A stepper motor stands out of the back of a portal beam, and its rear end and plug need a cover. Datum: the motor's axis and the beam's flat rear face.

The motor is 56.4 mm square and stands out 30 mm. Its plug leaves on the right, 23 mm behind the beam, and reaches 37 mm from the axis; the 5 mm lead then bends back into the beam. The opening in the beam is 66 mm high, and runs from the beam's end, 32 mm to the left of the axis, to 58 mm to the right of it.

There are M3 threads 47 mm to the left and 71 mm to the right of the axis, at 22 mm above and below it. The left pair is in the upright, whose rear face is flush with the beam's.

No load but a knock by hand. The motor gets warm. Indoors; 300 a year.

The plug makes this hood lopsided. It is 100 mm long, 72 mm high and 36 mm deep, with its centre 12 mm to the right of the motor's axis. Inside, that leaves 8 mm to the left of the motor, 32 mm to the right for plug and lead, about 6 mm above and below, and 4.5 mm behind.

The box is one blank of 1.5 mm DC01 with six bends: four walls and two ears. The corners stay open, so nothing is welded. The ears lie flat on beam and upright, each with two 3.8 mm holes for M3 screws. The upper and lower walls stop 0.3 mm short of the beam, so only the ears bear on it.

Steel sheet of this thickness takes a knock without a dent that would reach the motor. The part is small enough to tumble, which breaks all its edges before powder coating.

The part in FreeCAD (millimetres):

```python
"""X hood."""

import math

import FreeCAD as App
import Part
from FreeCAD import Vector

THIN = 1.5
X_HOOD = (100, 72, 36)
X_HOOD_SCREWS = (118, 44)
PX = Vector(1, 0, 0)
PY = Vector(0, 1, 0)
PZ = Vector(0, 0, 1)
NZ = Vector(0, 0, -1)


def span(width, middle=0):
    return middle - width / 2, middle + width / 2


def four(pitches, z, x=0, y=0):
    return [Vector(u, v, z) for u in span(pitches[0], x) for v in span(pitches[1], y)]


def outline(corners):
    """A face through corners (point, radius)."""
    bends = []
    for i, (p, radius) in enumerate(corners):
        if radius:
            before = (p - corners[i - 1][0]).normalize()
            after = (corners[(i + 1) % len(corners)][0] - p).normalize()
            half = before.getAngle(after) / 2
            reach = radius * math.tan(half)
            middle = p + (after - before).normalize() * (radius / math.cos(half) - radius)
            bends.append((p - before * reach, middle, p + after * reach))
        else:
            bends.append((p, p, p))
    edges = []
    for i, (start, middle, end) in enumerate(bends):
        edges.append(Part.LineSegment(bends[i - 1][2], start).toShape())
        if corners[i][1]:
            edges.append(Part.Arc(start, middle, end).toShape())
    return Part.Face(Part.Wire(edges))


def prism(axis, corners, ends):
    """Extrudes an outline along X (corners are y, z) or Y (x, z)."""
    if axis == "X":
        way, placed = PX, [(Vector(ends[0], u, v), radius) for u, v, radius in corners]
    else:
        way, placed = PY, [(Vector(u, ends[0], v), radius) for u, v, radius in corners]
    return outline(placed).extrude(way * (ends[1] - ends[0]))


def bent(line, t):
    """The section of a bent sheet whose metal lies to the left of the line."""
    points = [Vector(u, v, 0) for u, v in line]
    ways = [(b - a).normalize() for a, b in zip(points, points[1:])]
    near, far = [], []
    for p, before, after in zip(points, [ways[0], *ways], [*ways, ways[-1]]):
        turn = before.cross(after).z
        q = p + PZ.cross(before + after) * (t / (1 + before.dot(after)))
        radii = (0, 0) if abs(turn) < 1e-6 else (2 * t, t) if turn > 0 else (t, 2 * t)
        near.append((p.x, p.y, radii[0]))
        far.append((q.x, q.y, radii[1]))
    return near + far[::-1]


def drill(shape, spots, way, d, depth):
    for spot in spots:
        shape = shape.cut(Part.makeCylinder(d / 2, depth, spot, way))
    return shape


def make_x_hood():
    """Covers the X motor and its plug where they stand out behind the beam.

    The origin is the hood's centre on the beam's rear face, so the motor's axis is at x = -12; the hood stands toward -z.
    """
    length, width, depth = X_HOOD
    ear = X_HOOD_SCREWS[0] / 2 + 6
    part = prism("Y", bent([(-ear, -THIN), (-length / 2, -THIN), (-length / 2, -depth), (length / 2, -depth), (length / 2, -THIN), (ear, -THIN)], THIN), span(width - 4 * THIN - 1))
    sides = prism("X", bent([(-width / 2, -0.3), (-width / 2, -depth), (width / 2, -depth), (width / 2, -0.3)], THIN), span(length - 4 * THIN - 1))
    part = part.fuse(sides).removeSplitter()
    return drill(part, four(X_HOOD_SCREWS, 0), NZ, 3.8, THIN)


result = make_x_hood()
Part.show(result)
```
